- The driven wheel of a toy's display gears. It must turn the hub below it, and ride over that hub when a display gear jams.
- Heights are from the tips of the hub's teeth.
- Hub: a 12 mm disc with its face at -0.8. On it stand eight radial teeth, 0.8 high, between radii 3.4 and 5.5, with flanks of about 30 degrees. A 4.2 mm spigot rises to 2.6.
- Driving pinion: 24 teeth, module 0.5, axis 24.0 mm away, from -1.2 to 1.3.
- A coil spring of 6.2 mm outside diameter, in 0.6 mm wire, presses down from a face at 6.8 that turns with the hub. At 5.5 mm long it gives 5 N, rising by 2 N per mm.
- Housing: floor at -2.3, ceiling at 2.7, radius 19.2.
- Slip torque wanted: 20 to 25 mN m.
- Speed 57 rpm; 200,000 a year.

A 24-tooth pinion at 24 mm asks for 72 teeth of module 0.5, 37 mm over the tips. The wheel has to slide and ratchet on its mate, so it is injection moulded in acetal.

Eight face teeth under the web match the hub's. While they climb, the spring averages 5.8 N. With 30 degree flanks and friction of 0.2, that gives 5.8 x 0.88 x 4.45 mm = 23 mN m at the teeth. One end of the spring drags too, at a radius of 2.8 mm, which adds 5.8 x 0.2 x 2.8 mm = 3 mN m. As drawn, the clutch slips at 26 mN m, 1 mN m above the band. Before it is made, the spring's free length must come down by 0.25 mm, so that it gives 4.5 N at 5.5 mm; it then averages 5.3 N, and the clutch slips at 24 mN m.

Slipping lifts the wheel by 0.8 mm. The toothed rim is 2.5 mm wide, so 1.7 mm stays in mesh, and 0.6 mm remains under the ceiling. The web is only 1.3 mm thick, which puts the spring at its 5.5 mm length, and the rim hangs 1.2 mm below it.

The bore is 4.4 mm, free on the spigot. Six spokes of 2.4 mm leave open windows in the web. All teeth form on one side of the mould, and the gate is on the flat top.

The model, in CadQuery:

```python
"""Clutch wheel."""

from math import acos, asin, cos, degrees, pi, radians, sin, tan
import cadquery as cq

WALL = 1.3
LEAD_IN = 0.3
RELIEF = 0.5  # radius of the windows' corners, and how far the face teeth end inside the hub's edge
HUB = 4.4
MODULE = 0.5
PRESSURE = 20
BACKLASH = 0.08
CLUTCH_WHEEL_TEETH = 72
CLUTCH_R = 6
CLUTCH_TEETH = 8
CLUTCH_TOOTH_H = 0.8
CLUTCH_RIM = 1.2
CLUTCH_WINDOWS, CLUTCH_SPOKES, CLUTCH_SPOKE_W = (7.5, 15), 6, 2.4


def polar(r, angle):
    return r * cos(radians(angle)), r * sin(radians(angle))


def bore(d, start, end):
    """A hole with a lead-in at its start."""
    r = d / 2
    profile = [(0, start), (r + LEAD_IN, start), (r, start + LEAD_IN), (r, end), (0, end)]
    return cq.Workplane("XZ").polyline(profile).close().revolve(360, (0, 0), (0, 1))


def tip_radius(teeth, module=MODULE):
    return module * (teeth / 2 + 1)


def spur(teeth, start, end, module=MODULE):
    """Involute teeth between two levels, with a tooth on +x."""
    pitch, angle = module * teeth / 2, radians(PRESSURE)
    base, tip, root = pitch * cos(angle), tip_radius(teeth, module), pitch - module * 1.25
    thick = module * pi / 2 - BACKLASH / 2

    def half_tooth(r):
        roll = acos(base / r)
        return degrees(thick / (2 * pitch) + tan(angle) - angle - tan(roll) + roll)

    radii = (root, (root + tip) / 2, tip)
    profile = cq.Workplane("XY", origin=(0, 0, start)).moveTo(*polar(root, half_tooth(root) - 360 / teeth))
    for middle in (k * 360 / teeth for k in range(teeth)):
        rising, falling = ([polar(r, middle + side * half_tooth(r)) for r in radii] for side in (-1, 1))
        profile = (
            profile.lineTo(*rising[0])
            .threePointArc(rising[1], rising[2])
            .lineTo(*falling[2])
            .threePointArc(falling[1], falling[0])
        )
    return profile.close().extrude(end - start)


def radial_teeth(count, sections, level, height, phase=0):
    """Teeth that stand on a face; sections are (radius, width at the root, width at the tip)."""
    top = level + height
    ends = [
        cq.Wire.makePolygon(
            [cq.Vector(r, -root / 2, level), cq.Vector(r, root / 2, level), cq.Vector(r, tip / 2, top), cq.Vector(r, -tip / 2, top)],
            close=True,
        )
        for r, root, tip in sections
    ]
    tooth = cq.Workplane(obj=cq.Solid.makeLoft(ends, True))
    return [tooth.rotate((0, 0, 0), (0, 0, 1), (k + phase) * 360 / count) for k in range(count)]


def clutch_teeth(level, height, phase=0):
    """Shallow face teeth that ride over their mates when the display is held."""
    wide = 1.72 * tan(pi / CLUTCH_TEETH)
    return radial_teeth(CLUTCH_TEETH, [(r, r * wide, r * wide / 8) for r in (3.4, CLUTCH_R - RELIEF)], level, height, phase)


def spoke_windows(inner, outer, count, spoke, start, end):
    """The openings between the spokes of a wheel; a spoke lies on +y."""
    inner_half, outer_half = (180 / count - degrees(asin(spoke / 2 / r)) for r in (inner, outer))
    window = (
        cq.Workplane("XY", origin=(0, 0, start))
        .moveTo(*polar(inner, -inner_half))
        .lineTo(*polar(outer, -outer_half))
        .threePointArc((outer, 0), polar(outer, outer_half))
        .lineTo(*polar(inner, inner_half))
        .threePointArc((inner, 0), polar(inner, -inner_half))
        .close()
        .extrude(end - start)
        .edges("|Z")
        .fillet(RELIEF)
    )
    return [window.rotate((0, 0, 0), (0, 0, 1), 90 + (k + 0.5) * 360 / count) for k in range(count)]


wheel = spur(CLUTCH_WHEEL_TEETH, -CLUTCH_RIM, WALL)
wheel = wheel.cut(
    cq.Workplane("XY", origin=(0, 0, -CLUTCH_RIM)).circle(tip_radius(CLUTCH_WHEEL_TEETH) - 5.5 / 2).extrude(CLUTCH_RIM)
)
for window in spoke_windows(*CLUTCH_WINDOWS, CLUTCH_SPOKES, CLUTCH_SPOKE_W, 0, WALL):
    wheel = wheel.cut(window)
for tooth in clutch_teeth(0, -CLUTCH_TOOTH_H, phase=0.5):
    wheel = wheel.union(tooth)
wheel = wheel.cut(bore(HUB, 0, WALL))

result = wheel
```
